A mower's cutting disc needs a guard under its outer flank, to keep shoes off the blades while grass still reaches them.

Datum: spindle axis and the blades' underside. Blade tips run at a radius of 110 mm. The blade screws reach out to 89.5 mm and hang 2.6 mm down; staff must reach them from below without removing the guard. The deck's rim is flat, 7 mm below the blades, with its wall at a radius of about 117 to 120. It has five screw bosses, 9 mm across, at a radius of 123.5: one straight out to the side and the others 30° and 60° to each side of it. They take 4.2 mm thread-forming screws with heads 8 mm across and 3.5 mm high.

At the lowest setting the blades run 20 mm above the ground. The deck, about 30 N, may ride on the guard over bumps. Wet grass, stones. 6,000 a year.

The guard is a flat sector of a ring that covers 132° of the flank. Its inner edge lies at 92 mm, just outside the blade screws, so blades can be changed with it in place. The outer edge, at 122 mm, rests on the deck's rim.

Every millimetre of thickness costs ground clearance, so it is only 4 mm thick. The screw heads are sunk 2 mm, with 2 mm of material left under them, but still stand 1.5 mm proud.

Fourteen slots, 5 mm wide, run fore and aft, in the direction of travel. Grass rises through them, while the bars between keep a shoe off.

Glass-filled polypropylene is stiff enough to carry the deck over a bump and doesn't take up water. Edges and slots have at least 2° of draft, so a two-plate injection mould without slides will do.

The model, in FreeCAD:

```python
"""Side guard. It lies under the deck's rim (PAN_FOOT), outside the circle of the blade screws."""

import math
import FreeCAD as App
import Part
from FreeCAD import Vector


def polar(radius, degrees, centre=(0, 0)):
    return centre[0] + radius * math.cos(math.radians(degrees)), centre[1] + radius * math.sin(math.radians(degrees))


def slope(length, degrees):
    return abs(length) * math.tan(math.radians(degrees))


def oblong(u0, u1, v0, v1, r, z):
    """A wire round a rectangle with rounded corners, at height z."""
    corners = [(u1 - r, v1 - r, 0), (u0 + r, v1 - r, 90), (u0 + r, v0 + r, 180), (u1 - r, v0 + r, 270)]
    arcs = [[Vector(*polar(r, start + turn, (u, v)), z) for turn in (0, 45, 90)] for u, v, start in corners]
    edges = []
    for here, there in zip(arcs, arcs[1:] + arcs[:1]):
        edges += [Part.Arc(*here).toShape(), Part.makeLine(here[2], there[0])]
    return Part.Wire(edges)


PAN_R = 120
PAN_FOOT = -7
SKIRT_SCREWS = [polar(123.5, turn) for turn in range(-60, 61, 30)]
SKIRT_R, SKIRT_SPAN, SKIRT_T, SKIRT_SEAT, SKIRT_SLOTS = 92, 66, 4, 2, range(54, 109, 9)  # side guard: inner edge, half its angle, thickness, under a screw's head; slots 5 wide
Z = Vector(0, 0, 1)


def pegs(places, d, start, end, lean):
    """Round bosses, d across at start."""
    tall = abs(end - start)
    low, high = d / 2, d / 2 - slope(tall, lean)
    if end < start:
        low, high = high, low
    cones = []
    for u, v in places:
        foot = Vector(u, v, min(start, end))
        # the cone's seam is turned towards the middle of the deck
        cones.append(Part.makeCone(low, high, tall, foot).rotated(foot, Z, 180 + math.degrees(math.atan2(v, u))))
    return cones


def cores(places, d, start, end):
    """Moulded holes, which narrow from their mouths at start."""
    return pegs(places, d, start, end, 0.6)


def across(r, x):
    return math.sqrt(max(r ** 2 - x ** 2, 16))


under, outer = PAN_FOOT - SKIRT_T, PAN_R + 2
draft = slope(SKIRT_T, 2)

# ring, with its seams on the side that is cut away
base = Vector(0, 0, under)
ring = Part.makeCone(outer - 1, outer, SKIRT_T, base).cut(Part.makeCone(SKIRT_R + 0.3, SKIRT_R, SKIRT_T, base))
ring = ring.rotated(Vector(0, 0, 0), Z, 180)

# sector, its two sides leaning in towards the bottom
corners = [(0, 0), polar(400, -SKIRT_SPAN), polar(400, SKIRT_SPAN), (0, 0)]
shift = draft / math.sin(math.radians(SKIRT_SPAN))
sector = Part.makeLoft([
    Part.makePolygon([Vector(x, y, PAN_FOOT) for x, y in corners]),
    Part.makePolygon([Vector(x + shift, y, under) for x, y in corners]),
], True, True)
guard = ring.common(sector)

guard = guard.fuse(pegs(SKIRT_SCREWS, 13, PAN_FOOT, under, 2)).removeSplitter()

slots = []
for x, way in [(x, way) for x in SKIRT_SLOTS for way in (1, -1)]:  # the grass rises through these
    v0, v1 = sorted((way * across(SKIRT_R + 4, x - 2.5), way * across(PAN_R - 5, x + 2.5)))
    slots.append(Part.makeLoft([
        oblong(x - 2.5, x + 2.5, v0, v1, 2, under),
        oblong(x - 2.5 + draft, x + 2.5 - draft, v0 + draft, v1 - draft, 2 - draft, PAN_FOOT),
    ], True, True))
guard = guard.cut(slots)

guard = guard.cut(pegs(SKIRT_SCREWS, 8.8, under, PAN_FOOT - SKIRT_SEAT, 2))
guard = guard.cut(cores(SKIRT_SCREWS, 4.7, under, PAN_FOOT))

result = guard.removeSplitter()
Part.show(result)
```
